Hirers plug their tool's cable into a socket on top of a robot's forearm. This part carries the socket and closes the opening round it. They will pull on that plug.

The forearm has a flat seat, 58 × 40 with 4 mm corners. From its centre: a Ø22 opening, four M3 threads on a 47 × 29 rectangle, which run through into the forearm's inside, and a recess 38 × 32 and 1 deep with a foam seal that must be pressed flat.

The socket is bought. Its Ø20 body drops through from above. Its flange is 28 square, with M3 screws on a 20 × 20 square. An O-ring in the flange's underside, between Ø20.8 and Ø23.6, needs a smooth face. The screws come from above, and there is no access below for nuts. Dust and splashes must stay out. 400 a year.

With no nuts possible, the plate itself has to hold the socket's threads. I choose steel, 3 mm thick: an M3 thread then has six full turns and stands being undone. In aluminium that thread would strip sooner under a tugged plug.

The outline is 56 × 38 with 4 mm corners, 1 mm inside the seat all round. A 20.5 mm hole passes the socket's body and leaves the O-ring its whole track from Ø20.8 outward. Four M3 threads lie round it on the 20 mm square, clear of that track. They run through the plate outside the O-ring, so thread locker has to seal them.

Four 3.4 mm holes on 47 × 29 take the screws into the forearm. They lie outside the foam's recess, and the plate closes metal to metal, so the foam is squeezed by a fixed amount. The threads under them open into the forearm, so thread locker has to seal these screws too.

It is cut by laser, tapped in a jig, tumbled to take off sharp edges and blackened.

The model, in CadQuery:

```python
"""User plate."""

import cadquery as cq

CLEAR = {3: 3.4, 4: 4.5, 5: 5.5, 6: 6.6, 8: 9, 12: 13.5}
USER_PLATE = (56, 38)
USER_THICK = 3

SOCKETS = {"power": 44, "signal": 32, "user": 20}  # diameter of the barrel

result = (
    cq.Workplane("XY")
    .box(*USER_PLATE, USER_THICK, centered=(True, True, False))
    .edges("|Z")
    .fillet(4)
    .faces(">Z")
    .workplane(origin=(0, 0, USER_THICK))
    .tag("top")
    .rarray(USER_PLATE[0] - 9, USER_PLATE[1] - 9, 2, 2)
    .hole(CLEAR[3])
    .workplaneFromTagged("top")
    .hole(SOCKETS["user"] + 0.5)
    .workplaneFromTagged("top")
    .rarray(SOCKETS["user"], SOCKETS["user"], 2, 2)
    .hole(3)
)
```
